Needed: 20,000 rollers a year, ten to each two-channel peristaltic pump, to press two soft tubes against a track and roll along them at up to 48 turns of the rotor a minute. Each runs on a 4 mm pin, 26.5 from the rotor's axis and 16.4 from the next, between discs 22 apart, with a flanged plastic bush at either end (6 mm sleeve 5 long, 0.8 mm flange of 9 diameter). The track's radius is 34.9 and the gap to it must be 1.4; the tubes lie 5.65 and 15.8 above the lower disc, spread to 6.4 mm wide when flat, and load the roller with up to 39 N each, and split tubes wet it with water or ethanol.

The gap settles the diameter: 34.9 - 1.4 - 26.5 = 7 mm of radius, so 14 mm across. That leaves 2.4 mm between neighbouring rollers.

Between the discs, the two bush flanges take 1.6 mm of the 22. I leave 0.4 mm of end play and make the roller 20 mm long. Both flattened tubes then lie wholly on it, so one roller serves both channels.

It is turned from bar in stainless 303, which cuts freely, resists water and ethanol, and takes a smooth surface that spares the tube. The bore is a plain 6 mm right through, so the bushes can be pressed in from both ends, and the 4 mm wall left round it doesn't give under 78 N. A 0.4 mm chamfer breaks the outer edge at each end, so a tube that wanders doesn't meet a sharp corner.

The model, in CadQuery:

```python
"""Roller. z = 0 is its lower end, 1 mm above the lower disc when the end play is shared equally."""

import cadquery as cq

ROTOR_GAP = 22
ROLLER_D = 14
ROLLER_BORE = 6
BUSH_FLANGE = (9, 0.8)
ROLLER_PLAY = 0.4
ROLLER_L = ROTOR_GAP - 2 * BUSH_FLANGE[1] - ROLLER_PLAY


roller = (
    cq.Workplane("XY")
    .circle(ROLLER_D / 2)
    .extrude(ROLLER_L)
    .edges("%CIRCLE")
    .chamfer(0.4)
    .faces(">Z")
    .workplane()
    .hole(ROLLER_BORE)
)

result = roller
```
